Each leg of a small walking toy rocks fore and aft on one pin, held in a plastic yoke.

- The yoke's two side walls stand from 4.35 to 6.3 mm each side of the leg's middle. Both have 2.95 mm holes with a small lead-in.
- The leg between them is 8.5 mm wide. Its bore is 3.12 mm at the middle and widens to 3.27 mm at each side. It rocks 9.7° each way, about once a second.
- The leg presses on the pin with up to 240 N when a child pushes the foot.
- The pin must stay fixed in the yoke and must not work out. It goes in from one side only.
- Indoor use, lightly greased.
- 400,000 pins a year.

The holes ask for a 3 mm pin: 0.05 mm of press in the yoke and 0.12 mm of play at the leg's middle.

Steel keeps it stiff. The leg's bore is narrowest at its middle, so at worst the whole load sits there. Each wall takes 120 N about 5.3 mm away, so bending is 120 × 5.3 / 2.65 = 240 MPa. Drawn C10C wire yields at about 300 MPa and holds; annealed wire, at about 200 MPa, could bend, so the wire must be ordered drawn. C10C heads easily, and at 400,000 a year one blow on wire is cheaper than turning. Nickel plating keeps rust out of the bearing.

The shank is 12.6 mm long, the full width of the yoke, so its tip ends flush. A head 4.2 mm across and 0.7 mm high stops it at the right depth. A 0.3 mm chamfer starts it in the holes. A knurl rolled under the head bites into the first wall and keeps the pin from turning or backing out, so no clip is needed. A plain shank would have only the 0.05 mm of press, which slackens as the plastic creeps. The knurl has 24 straight crests and measures 3.1 mm over them, 0.15 mm more than the hole, so they sink into the plastic. It runs from 0.3 to 1.8 mm under the head, so that it ends inside the 1.95 mm wall and stays clear of the leg.

The part in CadQuery (millimetres):

```python
"""Hip pin."""

import math
import cadquery as cq

HIP_PIN_D = 3
PIN_HEAD_RIM = 0.6
PIN_HEAD_HEIGHT = 0.7
PIN_END = 0.3
YOKE_HALF = 6.3
KNURL_D = 3.1  # over its crests
KNURL_CRESTS = 24
KNURL_FROM, KNURL_TO = 0.3, 1.8  # under the head

d = HIP_PIN_D

radii = [KNURL_D / 2, d - KNURL_D / 2] * KNURL_CRESTS
turns = [math.pi * k / KNURL_CRESTS for k in range(2 * KNURL_CRESTS)]

result = (
    cq.Workplane("XY", origin=(0, 0, -YOKE_HALF))
    .circle(d / 2)
    .extrude(2 * YOKE_HALF - KNURL_TO)
    .faces("<Z")
    .chamfer(PIN_END)
    # The rolled knurl takes the shank's place here: its grooves are as deep as its crests are high
    .faces(">Z")
    .workplane()
    .polyline([(r * math.cos(turn), r * math.sin(turn)) for r, turn in zip(radii, turns)])
    .close()
    .extrude(KNURL_TO - KNURL_FROM)
    .faces(">Z")
    .workplane()
    .circle(d / 2)
    .extrude(KNURL_FROM)
    .faces(">Z")
    .workplane()
    .circle(d / 2 + PIN_HEAD_RIM)
    .extrude(PIN_HEAD_HEIGHT)
)
```
